What holds the tail cover of a spraying drone? A support on top of the rear frame member, to be designed here. 400 a year.

Positions are from the middle of that member, x rearward, y to either side:
- the member is 30 mm wide in x, with M4 bolts coming up at x = -4, y = ±110;
- two posts of equal height, tapped M4, stand at x = 69, y = ±101;
- the plastic cover has four screw bosses at x = 24 and 68, y = ±130. Its 4.2 mm screws come from below;
- the battery's socket rises through this level from x = -10 to 34. It reaches y = ±60 and moves 1 mm in rubber.

Someone will lean on the cover with perhaps 100 N. Spray and wash water get in.

All seats lie at one level, so a flat plate is enough, and a laser cuts it with no tooling. I take 2 mm 5052-H32, tumbled and anodised against the spray.

The plate is 236 mm wide over the frame member and 274 mm wide behind it, where wings reach the cover's bosses at ±130 mm. Outside those holes 4.75 mm of metal remains.

A notch 126 mm wide, open to the front, runs back to x = 37. It leaves 3 mm round the socket, enough for its movement. What stays is a U: two arms 55 mm wide on the member and a bridge 39 mm wide behind the socket. Each boss lies within 35 mm of a bolt or a post, so a hand on the cover hardly bends the plate.

All eight holes are 4.5 mm. They clear the M4 bolts and the cover's 4.2 mm screws, and take up small errors in the moulding.

The part in CadQuery (millimetres):

```python
"""Tail deck. Here the middle of the frame member is at x = 300, and the plate's underside is on z = 0."""

import cadquery as cq

CLEAR = {2.5: 2.9, 3: 3.4, 4: 4.5, 5: 5.5, 6: 6.6, 8: 9}
PLUG_X = (290, 334)
PLUG_EARS = (302, 52)
TAIL_BOSSES = [(x, y) for x in (324, 368) for y in (-130, 130)]
DECK_T, DECK_FROM, DECK_W = 2, 284, 236
TAIL_DECK_TO = 376
DECK_BOLT, DECK_POST = (296, 110), (369, 101)
BOTH = (-1, 1)


def tail_deck(thickness):
    """Notched round the battery's socket."""
    wings = 2 * TAIL_BOSSES[1][1] + 14
    notch = (PLUG_X[1] + 3, 2 * PLUG_EARS[1] + 22)
    holes = [(x, s * y) for x, y in (DECK_BOLT, DECK_POST) for s in BOTH] + TAIL_BOSSES

    deck = (
        cq.Workplane("XY")
        .center((DECK_FROM + TAIL_DECK_TO) / 2, 0)
        .rect(TAIL_DECK_TO - DECK_FROM, DECK_W)
        .extrude(thickness)
    )
    wing_plate = cq.Workplane("XY").center(TAIL_DECK_TO - 30, 0).rect(60, wings).extrude(thickness)
    socket = (
        cq.Workplane("XY")
        .center(DECK_FROM, 0)
        .rect(2 * (notch[0] - DECK_FROM), notch[1])
        .extrude(thickness)
    )
    bores = cq.Workplane("XY").pushPoints(holes).circle(CLEAR[4] / 2).extrude(thickness)

    return deck.union(wing_plate).cut(socket).edges("|Z").fillet(5).cut(bores)


result = tail_deck(DECK_T)
```
